This hatch closes the electronics bay in the back of a small survey drone. 300 a year.

Coordinates: x right, y to the nose, z up, in mm.
- It lies on a flat ledge at z 114, in a recess 142 wide from y −100 to y 74. The recess's two front corners are cut off by 8.
- Its outside continues the pod's domed back, which is at z 139 on the centreline at the rear edge and 146 at the front.
- Three magnets, 10 x 3, lie flush in the ledge at (±62.5, −20) and (0, 53).
- A second hatch, 100 wide, adjoins it at y 74 and comes off first.
- One finger must open it, with less than 20 N and no tool.
- Air at 20 m/s may suck on it with 6 N.
- Keep it light; people press on it with a thumb.

The dome is up to 32 mm high, so solid foam would be mostly waste weight. I mould it in closed-cell foam and core it from below, which leaves a top skin of 10 mm and lets the core draw straight out. The skin has no ribs, so its thickness alone must bear a thumb. A press of 100 N on a spot 18 wide, with the hollow's 133 x 165 taken as a flat plate resting on its edges, gives 3 x 100 / (2π x 10²) x 3.6 = 1.7 MPa, and this foam bears 2 MPa. A skin of 4.5 mm would save about 18 g, but would come to 8.5 MPa. The thumb's press has yet to be tried. The outline is 0.3 mm smaller than the recess all round, and its cut front corners stop it going in back to front.

Each magnet in the ledge gets a partner, glued to the floor of a seat 10.2 wide and 5 deep. The foam round each seat stays solid, 18 mm square, so that the glue has something to hold.

For the finger there is a notch under the front edge, 26 wide and about 12 deep, below a lip 8 mm thick. The other hatch hides it in flight. The single front magnet sits right behind the notch. I estimate that each magnet and its partner would pull with 16 N if both lay flush. The hatch turns about its rear edge, which is 168 from the finger, 153 from the front magnet and 80 from the rear two, so a stiff hatch would then take 16 x (153 + 2 x 80) / 168 = 30 N. That misses the limit of 20 N by 10 N; the foam's give helps, but not surely enough. So the three seats are 2 mm deeper than their magnets. Across that gap each pulls with about 7 N, which makes 7 x (153 + 2 x 80) / 168 = 13 N at the finger and still holds with 21 N against the air's 6 N. This too is to be tried. A 4.5 mm wall closes the notch off from the hollow.

The part in CadQuery (millimetres):

```python
"""Main hatch."""

import math
import cadquery as cq

GLUE = 0.1  # bond line in slots and sockets
POD = [(-575, 2, 67, 71, 2, 2, 69), (-545, 17, 58, 83, 2, 2, 73), (-505, 33, 49, 96, 2.1, 2.1, 79), (-460, 44, 40, 108, 2.3, 2.5, 82), (-400, 53, 31, 118, 2.5, 2.9, 83),
       (-340, 58, 24, 123, 2.6, 3.3, 86), (-235, 67, 18, 130, 2.8, 3.3, 89), (-100, 80, 14, 139, 2.8, 3.1, 89), (0, 89, 11, 145, 2.6, 3.1, 89), (80, 90, 8, 146, 2.6, 3.1, 89),
       (160, 88, 9, 144, 2.6, 3.1, 89), (240, 80, 15, 137, 2.5, 2.9, 88), (305, 66, 26, 126, 2.4, 2.6, 85), (345, 51, 37, 113, 2.3, 2.4, 79), (370, 34, 48, 99, 2.1, 2.1, 74),
       (382, 18, 59, 86, 2, 2, 72), (385, 9, 65, 79, 2, 2, 72)]
TAIL_END = POD[0][0]
NOSE_JOINT = 305
SKIN = 4.5
HATCH_SKIN = 10  # the hatch's top, which bears a thumb of 100 N without ribs
BELLY = 7
BILGE = 0.2
HATCH_Z, HATCH_GAP = 114, 0.3  # ledge on which both foam hatches lie
HATCH_JOINT = 74
MAIN_HATCH = [(71, -100), (71, 66), (63, HATCH_JOINT)]
MAGNET_D, MAGNET_H = 10, 3
MAGNET_GAP = 2  # the hatch's magnets, glued to their seats' floors, lie so far above the ledge's
MAIN_MAGNETS = [(62.5, -20), (-62.5, -20), (0, 53)]
FINGER_LIP = 8
FINGER_NOTCH = (26, 12)


def symmetric(corners):
    """A right half outline and its mirror image."""
    return [*corners, *[(-x, v) for x, v in reversed(corners) if x]]


def steps(a, b, count):
    return [a + (b - a) * k / count for k in range(count + 1)]


def row_at(rows, at):
    """The row at any station, on curves that pass through the given rows and never overshoot them."""
    k = min(max(sum(r[0] <= at for r in rows) - 1, 0), len(rows) - 2)

    def rate(i):
        return [(b - a) / (rows[i + 1][0] - rows[i][0]) for a, b in zip(rows[i], rows[i + 1])]

    def slope(i):
        if i in (0, len(rows) - 1):
            return rate(min(i, len(rows) - 2))
        return [2 * p * q / (p + q) if p * q > 0 else 0 for p, q in zip(rate(i - 1), rate(i))]

    h = rows[k + 1][0] - rows[k][0]
    t = (at - rows[k][0]) / h
    return [(1 + 2 * t) * (1 - t) ** 2 * a + t * (1 - t) ** 2 * h * p + t * t * (3 - 2 * t) * b + t * t * (t - 1) * h * q
            for a, b, p, q in zip(rows[k], rows[k + 1], slope(k), slope(k + 1))]


def oval(y, half, low, high, full_above, full_below, mid, count=24):
    """A section of the pod: fullness 2 is an ellipse, 5 nearly square."""
    points = []
    for k in range(count):
        s, c = math.sin(2 * math.pi * k / count), -math.cos(2 * math.pi * k / count)
        n, rise = (full_above, high - mid) if c > 0 else (full_below, mid - low)
        r = (abs(s) ** n + abs(c) ** n) ** (-1 / n)
        points.append(cq.Vector(half * r * s, y, mid + rise * r * c))
    return cq.Wire.assembleEdges([cq.Edge.makeSpline(points, periodic=True, parameters=list(range(count + 1)))])


def pod_top(x, y):
    _, half, _, high, n, _, mid = row_at(POD, y)
    return mid + (high - mid) * (1 - abs(x / half) ** n) ** (1 / n)


def pod_skin():
    return cq.Workplane(obj=cq.Solid.makeLoft([oval(*row_at(POD, y)) for y in steps(TAIL_END, NOSE_JOINT, 22)]))


def pod_inside(ys, skin=SKIN):
    rows = [row_at(POD, y) for y in steps(*ys, 3)]
    return cq.Workplane(obj=cq.Solid.makeLoft(
        [oval(y, half - skin, low + BELLY, high - skin, above, below + BILGE, mid) for y, half, low, high, above, below, mid in rows]))


def hatch_plan(outline, by, zs):
    """A symmetric outline in plan, moved in all round and drawn up between two heights."""
    return cq.Workplane("XY", origin=(0, 0, zs[0])).polyline(symmetric(outline)).close().offset2D(-by, "intersection").extrude(zs[1] - zs[0])


def finger_notch(wall, top):
    """The notch under the main hatch's front edge, with a wall round it."""
    width, depth = FINGER_NOTCH
    bottom = HATCH_Z - 1 - wall
    return (
        cq.Workplane("XY")
        .box(width + 2 * wall, depth + wall + 1, top - bottom, centered=(True, False, False))
        .translate((0, HATCH_JOINT - depth - wall, bottom))
    )


grip = finger_notch(0, pod_top(0, HATCH_JOINT) - FINGER_LIP)
solid = finger_notch(SKIN, 200)

# The hollow under the hatch, which leaves the foam round the finger's grip solid, and the seats of its magnets
bosses = cq.Workplane("XY").pushPoints(MAIN_MAGNETS).rect(MAGNET_D + 8, MAGNET_D + 8).extrude(200)
hollow = (
    pod_inside((MAIN_HATCH[0][1], MAIN_HATCH[-1][1]), HATCH_SKIN)
    .intersect(hatch_plan(MAIN_HATCH, SKIN, (HATCH_Z - 1, 200)))
    .cut(bosses)
    .cut(solid)
)
seats = (
    cq.Workplane("XY", origin=(0, 0, HATCH_Z - 1))
    .pushPoints(MAIN_MAGNETS)
    .circle(MAGNET_D / 2 + GLUE)
    .extrude(1 + MAGNET_GAP + MAGNET_H)
)

result = (
    pod_skin()
    .intersect(hatch_plan(MAIN_HATCH, HATCH_GAP, (HATCH_Z, 160)))
    .cut(hollow)
    .cut(seats)
    .cut(grip)
)
```
